The hollow base of a floor-standing robot needs a floor of its own that also carries a loop of cable conduit. Looking from the turning axis, x to the rear and y to the right, the base offers a recess of 594 mm diameter, 3 mm deep, whose mouth is 10 mm above the ground. M5 threads lie on a 576 mm circle every 45°, except at the very front, where metal is needed for a stop. Two conduit clamps are held by four M6 press-in standoffs, 8.7 mm in diameter, at (101.8, 133.5), (35.8, 133.5), (−97.6, 50.9) and (−50.9, 97.6). Clamps, conduit and lines weigh about 2 kg. Moisture must not collect inside. Quantity: 300 a year.

A flat disc is enough, cut by laser from 3 mm S235. That thickness fills the recess, so the cover ends flush and stays 10 mm off the ground; the 5 mm screw heads under it still clear the ground by 5 mm. It weighs π/4 × 593.2² × 3 mm³ of steel, about 6.5 kg, and with 2 kg on it sags by about 0.3 mm, so it needs no ribs.

The diameter is 593.2 mm, which leaves 0.4 mm all round in the recess. Seven 5.5 mm holes follow the base's threads. With none at the front, the disc fits in one position only, so the clamps can't end up turned.

The four 8.7 mm holes take the standoffs, pressed in from below so that the clamps sit on the flat upper face. A 10 mm hole in the middle, where the disc sags most, lets water out. The cover is painted.

The model, in FreeCAD:

```python
"""Bottom cover. x and y run from the turning axis, to the rear and to the right; the disc is drawn up from z = 0 at its underside, which lies 10 mm above the ground. BOTTOM_FACE, BOTTOM_SEAT and the clamps' z are heights above the ground."""

import math
import FreeCAD as App
import Part
from FreeCAD import Vector

LOOSE = 0.4  # gap all round the disc in its recess
CLEAR = {3: 3.4, 5: 5.5, 6: 6.6, 8: 9, 10: 11, 12: 13.5, 16: 17.5}


def polar(r, angle):
    return r * math.cos(math.radians(angle)), r * math.sin(math.radians(angle))


def circle_of(pcd, count, start=0):
    return [polar(pcd / 2, start + 360 * k / count) for k in range(count)]


def pos(x, y, z=0):
    return App.Placement(Vector(x, y, z), App.Rotation())


def rot(angle):
    return App.Placement(Vector(0, 0, 0), App.Rotation(Vector(0, 0, 1), angle))


FOOT_RELIEF = 9
BOTTOM_RECESS, BOTTOM_T, BOTTOM_FACE, BOTTOM_DRAIN = 594, 3, FOOT_RELIEF + 1, 10
BOTTOM_D, BOTTOM_SEAT, BOTTOM_SCREWS = BOTTOM_RECESS - 2 * LOOSE, BOTTOM_FACE + BOTTOM_T, circle_of(576, 8, 180)[1:]
BASE_CONDUIT_R = 90
BASE_CONDUIT_WAY, BASE_CONDUIT_WRAP = -45, 225  # its direction toward the axis; degrees round its loop
BASE_CLAMP, BASE_CLAMP_SCREWS = (30, 86, 33), [(0, -33), (0, 33)]  # DIN 3015-1 size 6: length, width, height of the middle
CLINCH_STANDOFF = (8.7, 10)  # M6: diameter and length; each stands up into a clamp's lower half


def bent(angle):
    """Along a bend of that conduit, to the left; x is its way."""
    centre = pos(0, BASE_CONDUIT_R)
    return centre * rot(angle) * centre.inverse()


HALF_CLAMP = pos(BASE_CLAMP[0] / 2, 0)
RISE_CLAMP = rot(BASE_CONDUIT_WAY) * pos(-BASE_CONDUIT_R, 0, BOTTOM_SEAT + BASE_CLAMP[2]) * HALF_CLAMP.inverse()
ENTRY_CLAMP = RISE_CLAMP * (HALF_CLAMP * bent(BASE_CONDUIT_WRAP) * HALF_CLAMP.inverse().inverse().inverse()).inverse() if False else RISE_CLAMP * (HALF_CLAMP * bent(BASE_CONDUIT_WRAP) * HALF_CLAMP).inverse()
CLINCH_SPOTS = [tuple((clamp * pos(*spot)).Base)[:2] for clamp in (ENTRY_CLAMP, RISE_CLAMP) for spot in BASE_CLAMP_SCREWS]
BOTTOM_HOLES = ((BOTTOM_SCREWS, CLEAR[5]), (CLINCH_SPOTS, CLINCH_STANDOFF[0]), ([(0, 0)], BOTTOM_DRAIN))

cover = Part.makeCylinder(BOTTOM_D / 2, BOTTOM_T)
for spots, d in BOTTOM_HOLES:
    for x, y in spots:
        cover = cover.cut(Part.makeCylinder(d / 2, BOTTOM_T + 2, Vector(x, y, -1)))

result = cover
Part.show(result)
```
